Please design the hard core of a prosthetic fingertip, which is also half of the last hinge. Origin at the hinge pin's middle; x to the thumb, y to the palm, z to the fingertip.

- **Tongue from below:** 8.8 mm wide, end radius 5.2, palm face at y 5.2, back shoulder at z 0 from y −5.2 to −7.25. The tip folds 90° to the palm, with a stop at each end.
- **Pin:** 2 × 16 mm, trapped by soft hollow caps, stem 6.8 mm, head 8.9 mm.
- **Pull line:** 0.6 mm, 45 N, passes the pin at x 2, y 2.5 and ends here.
- **Rubber cord:** 1.5 mm, passes at x 2, y −3.6 and ends here.
- **Soft cover:** 14.8 mm across, from z 7.6 to 25; pulls off by hand, mustn't turn; it will follow your seat.

Both ends must be resettable with the cover off. Worst load: 20 N backward on the pad at z 19. Quantity: 100 a year.

Two cords end in a space under 15 mm across, and that shapes the piece. A post of 9.4 × 7.2 mm stands beyond the hinge with two M2.5 set screws side by side, 4 mm apart, both driven from the back. The rubber cord's tunnel crosses to x −2, which leaves the pull line a straight bore at x 2. The line's knot sits on top of the post.

The line turns over a face of 2.4 mm radius, 31 MPa at 45 N, and swings out in a slot as the tip curls.

The material is PLA, filament printed standing on the post with the fork upward, then drilled. The press makes 20 × 19.3 / 6.3 = 61 N at the stop. The pin bears over 3.2 mm in each cheek, at 5 MPa.

An 11.8 mm ridge over an 11 mm neck holds the cover. It is ramped 25° both ways, so the cover pulls off. The post keeps the cover from turning.

The part in build123d (millimetres):

```python
"""Tip knuckle."""

import math
from build123d import *

PIN_D, PIN_LENGTH = 2, 16
TONGUE_R = 5.2
BACK_HEIGHT = 7.25
FORK_WIDTH = 10
FORK_R = 5.6
CHEEK_R = 6.4
CHEEK_X = 8.5
CHEEK_ROUND, CHEEK_INNER_ROUND = 1.9, 0.8
WASHER_R = 2.5
WASHER_HEIGHT = 0.45  # leaves 0.15 on each side of the tongue, and is filed until the hinge swings freely
LEAD_IN = 0.3
SNAP_RAMP = 25  # degrees from the axis, on which a soft lip rides over a ridge
SOFT_PLAY = 0.05  # between a soft piece and its seat
PLUG_BORE = 6.4
PLUG_FLOOR = 6.7  # from the middle of the fork
BOSS_R, BOSS_FOOT_R = 1.8, 2.5  # a boss on that floor carries the end of the pin, and the plug is hollow over it
PLUG_BEAD, PLUG_BEAD_LENGTH = 0.4, 0.7  # a bead on the stem locks in a groove of the seat
PLUG_HEAD_R = 4.5
PLUG_SEAT = 0.5
CORD_X = 2  # each cord runs this far to one side of the middle
TENDON_TUNNEL = 1.5
TENDON_BEND = 2.4  # radius of every face in the finger that the tendon slides over: 31 MPa at the rated pull
ELASTIC_TUNNEL = 2
ELASTIC_ARM = 3.6  # from the pin, on the back side
TUNNEL_BEND = 4.5
GROOVE_EASE = 0.1  # a groove is this much wider than its tunnel
SCREW_PILOT = 2.1  # 0.85 d, clear of the screw's root of 1.95; each screw forms its thread before its cord goes in, so that the clamping can be felt
RELIEF_D, RELIEF_LENGTH = 2.8, 1.5  # round the screw's point; its flat floor is the cord's seat, level with the tunnel's wall
RIDGE_R = 8.9
FUNNEL = 1.3
BORE_END = 18
SOCKET_WALL = 2.5
TIP_R = 7.4
HOOD_X = 8.2
COVER_Z = 7.6
TIP_NECK_R, TIP_RIDGE_R = 5.5, 5.9  # the ridge is ramped on both sides: the cover pulls off with 20 to 40 N
TIP_RIDGE_Z = 9.2  # foot of its lower ramp
POST_Z, POST_TOP = 11.6, 17
POST_WIDTH, POST_DEPTH, POST_ROUND = 9.4, 7.2, 1.6
POST_CORD_Y = 0.9
TIP_SCREW_Z = 14.2
TIP_SADDLE_Z, TIP_SLOT_ANGLE = 11.5, 55  # the tendon leaves the post over a round face, and swings this far in a slot
LINK_BORE = 1
CHEEK_IN = FORK_WIDTH / 2
BOSS_X = PIN_LENGTH / 2 + SOFT_PLAY
PLUG_BEAD_R = PLUG_BORE / 2 + PLUG_BEAD
SOCKET_R = max(BORE_END / 2, RIDGE_R) + SOCKET_WALL
RAMP_RUN = 1 / math.tan(math.radians(SNAP_RAMP))
TIP_RAMP = (TIP_RIDGE_R - TIP_NECK_R) * RAMP_RUN
FROM_BOTTOM = (Align.CENTER, Align.CENTER, Align.MIN)
TIP_SADDLE = (POST_CORD_Y + (TENDON_TUNNEL - GROOVE_EASE) / 2 + TENDON_BEND, TIP_SADDLE_Z)
TIP_ELASTIC_WAY = [(CORD_X, -ELASTIC_ARM, PIN_D), (CORD_X, -ELASTIC_ARM, TONGUE_R + 0.7), (-CORD_X, POST_CORD_Y, POST_Z - 0.7), (-CORD_X, POST_CORD_Y, POST_TOP + 1)]
ELASTIC_SEAT, TENDON_SEAT, LINK_SEAT = ((d + GROOVE_EASE) / 2 for d in (ELASTIC_TUNNEL, TENDON_TUNNEL, LINK_BORE))
TIP_ELASTIC_CLAMP = (Vector(-CORD_X, POST_CORD_Y + ELASTIC_SEAT, TIP_SCREW_Z), Vector(0, -1, 0), POST_CORD_Y + ELASTIC_SEAT + POST_DEPTH / 2)
TIP_TENDON_CLAMP = (Vector(CORD_X, POST_CORD_Y + TENDON_SEAT, TIP_SCREW_Z), Vector(0, -1, 0), POST_CORD_Y + TENDON_SEAT + POST_DEPTH / 2)


def pointing(at, way):
    return Location(Plane(at, z_dir=way))


def outline(plane, *corners):
    with BuildSketch(plane) as sketch:
        with BuildLine():
            Polyline(*corners, close=True)
        make_face()
    return sketch.sketch


def tunnel(way, d, bend=TUNNEL_BEND):
    """Cuts a round tunnel along the corners of way."""
    with BuildLine() as path:
        FilletPolyline(*way, radius=bend)
    with BuildSketch(Plane(way[0], z_dir=Vector(way[1]) - Vector(way[0]))) as section:
        Circle(d / 2)
    sweep(section.sketch, path.wire(), mode=Mode.SUBTRACT)


def bore(at, along, d, depth):
    with Locations(pointing(at, along)):
        Cylinder(d / 2, depth, align=FROM_BOTTOM, mode=Mode.SUBTRACT)


def lead_in(at, along, d):
    """Chamfers the mouth of a bore."""
    with Locations(pointing(at, along)):
        Cone(d / 2 + LEAD_IN, d / 2 - LEAD_IN, 2 * LEAD_IN, align=FROM_BOTTOM, mode=Mode.SUBTRACT)


def clamp(seat, way, mouth):
    """Cuts the seat, the relief and the pilot hole of a set screw."""
    bore(seat, way, RELIEF_D, RELIEF_LENGTH)
    bore(seat, way, SCREW_PILOT, mouth)
    lead_in(seat + way * mouth, -way, SCREW_PILOT)


def tendon_groove(x, width, saddle, *corners, land=0):
    """Cuts a groove within the corners (y, z), and leaves standing the round face that the tendon bends over, or two with a land between them."""
    with BuildSketch(Plane.YZ.offset(x)) as section:
        with BuildLine():
            Polyline(*corners, close=True)
        make_face()
        with Locations(saddle):
            if land:
                SlotCenterToCenter(land, 2 * TENDON_BEND, rotation=90, mode=Mode.SUBTRACT)
            else:
                Circle(TENDON_BEND, mode=Mode.SUBTRACT)
    extrude(section.sketch, width / 2, both=True, mode=Mode.SUBTRACT)


def fork(way):
    """Cheeks, pocket, washers, plug seats and pin hole of a knuckle whose fork opens toward way * z."""
    with BuildSketch() as cheeks:
        with Locations(*[(side * (CHEEK_IN + CHEEK_X) / 2, 0) for side in (-1, 1)]):
            Rectangle(CHEEK_X - CHEEK_IN, CHEEK_R, align=(Align.CENTER, Align.MIN))
        for x, radius in ((CHEEK_X, CHEEK_ROUND), (CHEEK_IN, CHEEK_INNER_ROUND)):
            fillet([v for v in cheeks.vertices() if math.isclose(abs(v.X), x) and math.isclose(v.Y, CHEEK_R)], radius)
    revolve(cheeks.sketch, Axis.X)

    # The hood stops the tongue at straight, the floor in full bend.
    with BuildSketch(Plane.YZ) as pocket:
        Circle(FORK_R)
        with BuildLine():
            far = 2 * CHEEK_R
            Polyline((-far, 0), (0, 0), (0, -way * TONGUE_R), (far, -way * TONGUE_R), (far, way * far), (-far, way * far), close=True)
        make_face()
    extrude(pocket.sketch, CHEEK_IN, both=True, mode=Mode.SUBTRACT)

    washer = [(CHEEK_IN, 0), (CHEEK_IN, WASHER_R + WASHER_HEIGHT), (CHEEK_IN - WASHER_HEIGHT, WASHER_R), (CHEEK_IN - WASHER_HEIGHT, 0)]
    seat = [(BOSS_X, 0), (BOSS_X, BOSS_R), (PLUG_FLOOR, BOSS_FOOT_R), (PLUG_FLOOR, PLUG_BEAD_R), (PLUG_FLOOR + PLUG_BEAD_LENGTH, PLUG_BEAD_R),
            (PLUG_FLOOR + PLUG_BEAD_LENGTH + PLUG_BEAD, PLUG_BORE / 2), (CHEEK_X - PLUG_SEAT, PLUG_BORE / 2), (CHEEK_X, PLUG_HEAD_R), (SOCKET_R, PLUG_HEAD_R + LEAD_IN), (SOCKET_R, 0)]
    for side in (-1, 1):
        revolve(outline(Plane.XY, *[(side * x, r) for x, r in washer]), Axis.X)
        revolve(outline(Plane.XY, *[(side * x, r) for x, r in seat]), Axis.X, mode=Mode.SUBTRACT)
        lead_in((side * BOSS_X, 0, 0), (-side, 0, 0), PIN_D)
    bore((-CHEEK_X, 0, 0), (1, 0, 0), PIN_D, 2 * CHEEK_X)


def tip_ridge(play=0):
    """The outline (r, z) that the cover sits on: funnel, neck, and a ridge between two ramps."""
    neck, ridge = TIP_NECK_R + play, TIP_RIDGE_R + play
    return [(0, COVER_Z), (TIP_NECK_R + FUNNEL, COVER_Z), (neck, COVER_Z + FUNNEL), (neck, TIP_RIDGE_Z), (ridge, TIP_RIDGE_Z + TIP_RAMP),
            (ridge, POST_Z - TIP_RAMP), (neck, POST_Z + play), (0, POST_Z + play)]


with BuildPart() as knuckle:
    with BuildSketch():
        Ellipse(HOOD_X, BACK_HEIGHT)
    with BuildSketch(Plane.XY.offset(COVER_Z)):
        Circle(TIP_R)
    loft()
    revolve(outline(Plane.XZ, *tip_ridge()), Axis.Z)

    # The post clamps both cords, and keeps the cover from turning.
    with BuildSketch(Plane.XY.offset(POST_Z)):
        RectangleRounded(POST_WIDTH, POST_DEPTH, POST_ROUND)
    extrude(amount=POST_TOP - POST_Z)
    chamfer(knuckle.edges().group_by(Axis.Z)[-1], LEAD_IN)
    fork(-1)

    # The tendon lies close to the pin while the tip is straight, and swings out in its slot as the tip curls.
    slant, wall = math.radians(TIP_SLOT_ANGLE), POST_CORD_Y - TENDON_SEAT
    leaves = Vector(TIP_SADDLE) - Vector(math.cos(slant), math.sin(slant)) * (TENDON_BEND - GROOVE_EASE)
    out = leaves + Vector(math.sin(slant), -math.cos(slant)) * TIP_R
    tendon_groove(CORD_X, 2 * TENDON_SEAT, TIP_SADDLE, (wall, TIP_SADDLE_Z + LEAD_IN), (TIP_SADDLE[0], TIP_SADDLE_Z + LEAD_IN), leaves, out, (out.X, TONGUE_R - 1), (POST_CORD_Y, TONGUE_R - 1))
    bore((CORD_X, POST_CORD_Y, TIP_SADDLE_Z), (0, 0, 1), TENDON_TUNNEL, POST_TOP - TIP_SADDLE_Z)
    tunnel(TIP_ELASTIC_WAY, ELASTIC_TUNNEL)
    clamp(*TIP_TENDON_CLAMP)
    clamp(*TIP_ELASTIC_CLAMP)

result = knuckle.part
```
